A pipette's ejector presses on a detachable head that may stand at any angle, and the ring that passes the push on is needed 3,000 times a year. Heights count from the tops of the head's four prongs, each 4.4 mm wide between diameters of 15.1 and 18.7 mm: a rocker presses at 12.5 mm, 9 mm to each side of the axis, with up to 80 x 2.08 = 166 N in a jam, and a push bar's toe, 10.4 mm wide, waits in front at the same height, reaches to 7 mm from the axis and must strike after gaining 2 mm on the ring. The ring slides 4.4 mm down in a 21.2 mm bore that ends at 6 mm, with rails 21.6 mm apart and 13 deep above it, and the head's tube, 12.8 mm thick and 12.3 at its end, enters from below.

A plain ring works on the prongs at any angle, but its top must always face the push bar. So the lower part is round, 20.7 mm at the foot, and the top is a plate of 21 x 13 mm that cannot turn between the rails. The plate is 2 mm thick, and its corners land on the bore's rim after 10.5 - 6 = 4.5 mm, which ends the stroke.

In a notch for the toe, a pad 2 mm below the top sets the moment at which it takes over. The pad lies inside the outer edge of the prongs' ring, so the push does not tip the collar.

The bore is 16 mm at the foot and narrows to 13.2 near the top. The wide mouth catches the head's tube, and the narrow part centres it.

In a jam the prongs press on about 24 mm², or 166 / 24 = 7 MPa. Moulded acetal bears that and slides without grease.

The model, in FreeCAD:

```python
"""Collar. Its top is z = 0. The plate keys it between the rails, the push bar's toe meets the pad in its notch, and the funnel centres the neck"""

import FreeCAD as App
import Part
from FreeCAD import Vector
from math import radians, tan

RIB_DRAFT = 0.6
PLAY = 0.2
PRONG_TOP = 112
SOCKET_BORE = 21.4
CHASSIS_Y = 6.5
PUSH_BAR_W = 10.4
PIVOT_Z = 128.5
ROCKER_UNDER = 1.5
BUMP_R = 2.5
COLLAR_BORE, COLLAR_EYE, COLLAR_T, TOE_Y, TOE_PAD = 16, 13.2, 2, -7, (6, 1.2, 0.5)
COLLAR_TOP = PIVOT_Z - ROCKER_UNDER - BUMP_R


def lean(length, angle=RIB_DRAFT):
    return abs(length) * tan(radians(angle))


outer, foot, eye, bore = SOCKET_BORE - 2 * PLAY, PRONG_TOP - COLLAR_TOP, COLLAR_EYE / 2, COLLAR_BORE / 2
notch = -COLLAR_T - TOE_PAD[2]

plate = Part.makeBox(outer, 2 * CHASSIS_Y, COLLAR_T, Vector(-outer / 2, -CHASSIS_Y, -COLLAR_T))
plate = plate.makeFillet(0.5, [e for e in plate.Edges if abs(e.Length - COLLAR_T) < 1e-6])
tip_r = (outer - 0.3) / 2
body = Part.makeCone(tip_r, tip_r + lean(foot), -foot, Vector(0, 0, foot))
collar = plate.fuse(body).removeSplitter()

notch_w = PUSH_BAR_W + 4 * PLAY
collar = collar.cut(Part.makeBox(notch_w, outer, -notch, Vector(-notch_w / 2, -outer, notch)))
pad = Part.makeBox(*TOE_PAD, Vector(-TOE_PAD[0] / 2, TOE_Y - TOE_PAD[1], notch))
collar = collar.fuse(pad).removeSplitter()

funnel_z, eye_z = notch - 3, notch - 0.5
neck = Part.makeCone(bore, bore - 0.1, funnel_z - foot, Vector(0, 0, foot))
funnel = Part.makeCone(bore - 0.1, eye, eye_z - funnel_z, Vector(0, 0, funnel_z))
hole = Part.makeCylinder(eye, -eye_z, Vector(0, 0, eye_z))
collar = collar.cut(neck.multiFuse([funnel, hole]))

result = collar.removeSplitter()
Part.show(result)
```
